Design the intermediate gear of a two-stage spur reduction in a greased case, 3:1 in each stage. Datum: its end face at the output stage, z = 0; mm.

- Runs freely on a fixed steel pin of 2, which passes right through.
- Drives an acetal wheel: 36 teeth, module 0.8, 20 degrees, shift -0.3, z = 0 to 4.6, centre distance 19.2. Above it that wheel has a hub of radius 2.8.
- Driven by an acetal pinion: 12 teeth, same module, shift +0.3, z = 4.6 to 9.0, at 19.2 on the opposite side. Below it, in one piece with it, is a worm wheel of radius 9, z = 0 to 4.6.
- Thrust bosses: 5.4 across at z = -0.2, and 5.0 across at z = 9.2. The end play must stay free.
- Torque up to 0.053 N m, about 85 turns a minute.
- Yearly need: 50,000.

Both mating gears are acetal, so this one is nylon 6: unlike plastics wear less on each other. Pinion and wheel are moulded as one piece, which carries the torque without a joint.

The pinion has 12 teeth. Unshifted, 20 degree teeth are undercut below 17, and 12 teeth need a shift of (17 - 12) / 17 = 0.29, so I use +0.3. It is 5.2 mm long, which covers its mate's 4.6 mm and keeps the large wheel 0.6 mm clear of it and of the worm wheel. It passes on 0.053 / 0.0048 = 11 N.

The wheel has 36 teeth with a shift of -0.3, 3.8 mm wide. Its tip radius of 15 mm clears the neighbour's hub by 1.4 mm.

The bore is 2.15 mm. The gate lies on the wheel's end face, 3.5 mm from the axis and 1.4 mm across. Its scar therefore starts at 2.8 mm, outside the 2.5 mm radius of the thrust boss, and can't use up the end play.

The part in CadQuery (millimetres):

```python
"""Middle gear."""

import math
import cadquery as cq

MODULE, WHEEL, PINION, SHIFT, BACKLASH = 0.8, 36, 12, 0.3, 0.14
CASE_X = 27
CASE_DEPTH = 9.6
SPLIT_X = CASE_X + CASE_DEPTH
WIDE_FACE = 4.6
NARROW_FACE = 3.8
END_PLAY = 0.2
PIN_D = 2
GEAR_BORE = PIN_D + 0.15
GATE_AT, GATE_D = 3.5, 1.4  # the gate's scar runs outside the thrust boss at z = 9.2
FIRST_X = SPLIT_X - WIDE_FACE / 2
SECOND_X = FIRST_X + WIDE_FACE + 3 * END_PLAY
GEARS_END = SECOND_X + NARROW_FACE


def gear(module, teeth, shift, bottom, top):
    """Involute teeth of 20 degrees, the first on +x."""
    pitch, pressure = module * teeth / 2, math.radians(20)
    base, tip, root = pitch * math.cos(pressure), pitch + module * (1 + shift), pitch - module * (1.25 - shift)
    thick = module * (math.pi / 2 + 2 * shift * math.tan(pressure)) - BACKLASH / 2
    involute = lambda angle: math.tan(angle) - angle
    middle = (base + tip) / 2

    def flank(radius, side, tooth):
        half = thick / 2 / pitch + involute(pressure) - involute(math.acos(min(1, base / radius)))
        angle = 2 * math.pi * tooth / teeth + side * half
        return radius * math.cos(angle), radius * math.sin(angle)

    profile = cq.Workplane("XY").workplane(offset=bottom).moveTo(*flank(root, -1, 0))
    for k in range(teeth):
        profile = (
            profile.lineTo(*flank(base, -1, k))
            .threePointArc(flank(middle, -1, k), flank(tip, -1, k))
            .lineTo(*flank(tip, 1, k))
            .threePointArc(flank(middle, 1, k), flank(base, 1, k))
            .lineTo(*flank(root, 1, k))
        )
        if k < teeth - 1:
            profile = profile.lineTo(*flank(root, -1, k + 1))
    return profile.close().extrude(top - bottom)


def wheel_recess(face, depth, inner, outer):
    return (
        cq.Workplane("XZ")
        .polyline([(inner, face), (outer, face), (outer - 0.2, face + depth), (inner + 0.2, face + depth)])
        .close()
        .revolve(360, (0, 0, 0), (0, 1, 0))
    )


top = GEARS_END - FIRST_X
wheel = (
    gear(MODULE, PINION, SHIFT, 0, SECOND_X - FIRST_X)
    .union(gear(MODULE, WHEEL, -SHIFT, SECOND_X - FIRST_X, top))
    .cut(wheel_recess(top, -1.8, GATE_AT + GATE_D / 2 + 0.1, 11))
    .cut(cq.Workplane("XY").circle(GEAR_BORE / 2).extrude(top))
)

result = wheel
```
